One shaft carries the motor's armature and a propeller at each end; the motor is dry, the propellers run in chlorinated water. It turns at 2,800 rpm in both directions, with 0.18 N m if a propeller jams.

All positions are from mid-length and apply to both ends, except the armature. This is pressed on from −36 to +6 mm and has a 9.96 mm bore. Next come ball bearings 608, 8 mm bore, from 37.5 to 44.5 mm. Lip seals for an 8 mm shaft stand from 47 to 54 mm. A shim ring, 6 × 12 × 1, begins at 59. The glass-filled plastic propeller, 12 mm long and with a 12 mm hub, runs from 60 to 72; its bore will follow your shaft. A 1.6 mm washer and an M4 lock nut hold it.

Everything is fitted from the ends. The nut must not crush the plastic. 20,000 a year.

Since all parts slide on from the ends, the diameter only steps down outward: 10 mm for the armature, 8.005 for the bearings, 7.95 for the seals, 6 for the propellers, then M4. It is turned from stainless 316 for the chlorine; journals and seal tracks are ground.

The seal track is 0.05 mm under the bearing's bore on purpose. The bearing passes it without a scratch, and a scratch there would leak. A taper to 6.8 mm opens the seal's lips. A step of 0.2 mm would be too much: an 8 mm seal wants a shaft to h11, 7.91 to 8.00 mm, and a track of 7.8 mm would be 0.11 mm under that, so the lips would press more lightly than they should and water might reach the motor. So the track is 7.95 mm, ground to ±0.02; the bearing, whose bore is at least 7.992 mm, still slides over it freely.

The propeller's seat runs from a shoulder at 59 mm to another at 72. Shim and hub together are 13 mm long, the same as that distance, so the nut draws its washer against steel and not against plastic.

A flat, 0.9 mm deep and 11 mm long, drives each propeller. With the full 0.18 N m on one of them, the pressure at the flat's edge is about 11 MPa, which the glass-filled hub can take. Torsion in the steel stays under 10 MPa.

CAD program (CadQuery, mm):

```python
"""Shaft."""

import cadquery as cq

SIDES = (-1, 1)
BEARING_WIDTH = 7
JOURNAL_D = 8.005
TRACK_D = 7.95  # ground to ±0.02: within h11 for the lip seal, and under the bearing's bore
TRACK_LEAD_D = 6.8
SHIM = 1
BEARING_X = 37.5
SHAFT_BODY_D = 10
SHAFT_SEAT_D = 6
SHAFT_THREAD = 4
SHAFT_FLAT = 2.1
PROP_X = 60
PROP_LENGTH = 12
SHAFT_END = 81

NUT_X, SHOULDER_X, TRACK_X = PROP_X + PROP_LENGTH, PROP_X - SHIM, BEARING_X + BEARING_WIDTH + 1
SHAFT_TIP = [(SHAFT_THREAD / 2 - 0.5, SHAFT_END), (SHAFT_THREAD / 2, SHAFT_END - 0.5), (SHAFT_THREAD / 2, NUT_X),  # the nut draws its washer against steel, so that it can't crush the propeller
             (SHAFT_SEAT_D / 2 - 0.1, NUT_X), (SHAFT_SEAT_D / 2, NUT_X - 0.3), (SHAFT_SEAT_D / 2, SHOULDER_X)]
SHAFT_JOURNAL = [(TRACK_LEAD_D / 2, SHOULDER_X), (TRACK_D / 2, SHOULDER_X - 1.5), (TRACK_D / 2, TRACK_X), (JOURNAL_D / 2, TRACK_X - 0.5), (JOURNAL_D / 2, BEARING_X),
                 (SHAFT_BODY_D / 2 - 0.3, BEARING_X), (SHAFT_BODY_D / 2, BEARING_X - 1)]
SHAFT_PROFILE = SHAFT_TIP + SHAFT_JOURNAL

shaft = (
    cq.Workplane("XZ")
    .polyline([(0, SHAFT_END), *SHAFT_PROFILE, *[(r, -z) for r, z in SHAFT_PROFILE[::-1]], (0, -SHAFT_END)])
    .close()
    .revolve(360, (0, 0), (0, 1))
)

# flats that drive the propellers
flats = (
    cq.Workplane("XZ")
    .pushPoints([(SHAFT_FLAT, end * (PROP_X + 1 + NUT_X) / 2) for end in SIDES])
    .box(5 - SHAFT_FLAT, NUT_X - PROP_X - 1, 10, centered=(False, True, True))
)

result = shaft.cut(flats)
```
